An aquarium is closed by two metal covers side by side, 2.1 kg each. Where they meet, in the middle, their inner ends need support across the tank. The support has to lift out by hand, because two lamps run beneath it and must come up for cleaning.

Height zero is the ledge that runs along both long sides.
- Ledges: 14 mm wide, inner edges 568 mm apart, with upright walls 596 mm apart.
- Covers: tops at +22 mm; the flanges at their inner ends are 19 mm deep, and the gap between the covers is 5 mm. The flanges along their long sides are 22 mm deep and stand on the ledges, 591 mm apart inside.
- Lamps: tops at -6 mm.
- Locating holes: 3.5 mm wide, one in each ledge, 289 mm from the tank's centre line and 12 mm off the middle: seen from the front, the front one to the right and the rear one to the left.

It lives in warm, wet air. One per tank, 1,000 a year.

The covers leave a 5 mm gap between them, and I use it for height. The bearer is an upside-down T: a flange 40 mm wide and 3 mm thick, and a 3 mm web that rises through the gap to the covers' tops.

Half of both covers is about 21 N. Even with all of it at mid-span, the T sags 0.2 mm. The flat flange alone would sag about 13 mm and rest on the lamps.

The covers' 19 mm flanges stand on the 3 mm flange, which brings their tops to 22 mm. At 588 mm long, the bearer lies 10 mm onto each ledge and clears the walls by 4 mm and the covers' side flanges by 1.5 mm.

Two 3 mm holes take pressed pegs that drop into the ledges' holes. They sit diagonally, so the bearer also fits when turned round. It is extruded aluminium, sawn, drilled and anodised.

The part in CadQuery (millimetres):

```python
"""Bearer. Carries the covers' inner edges. It lies on the ledges, placed by two pegs, and lifts out to free the lamps."""

import cadquery as cq

FLANGE_T = 3
COVER_H = 22
BEARER_W = 40
BEARER_L = 588
PEG_D = 3
PEG_X = 12
PEG_Y = 289
UP = (True, True, False)
SIGNS = (-1, 1)

PEG_POINTS = [(s * PEG_Y, s * PEG_X) for s in SIGNS]

bearer = (
    cq.Workplane("XY")
    .box(BEARER_L, BEARER_W, FLANGE_T, centered=UP)
    .union(cq.Workplane("XY").box(BEARER_L, FLANGE_T, COVER_H, centered=UP))
    .pushPoints(PEG_POINTS)
    .circle(PEG_D / 2)
    .cutBlind(FLANGE_T)
)

result = bearer
```
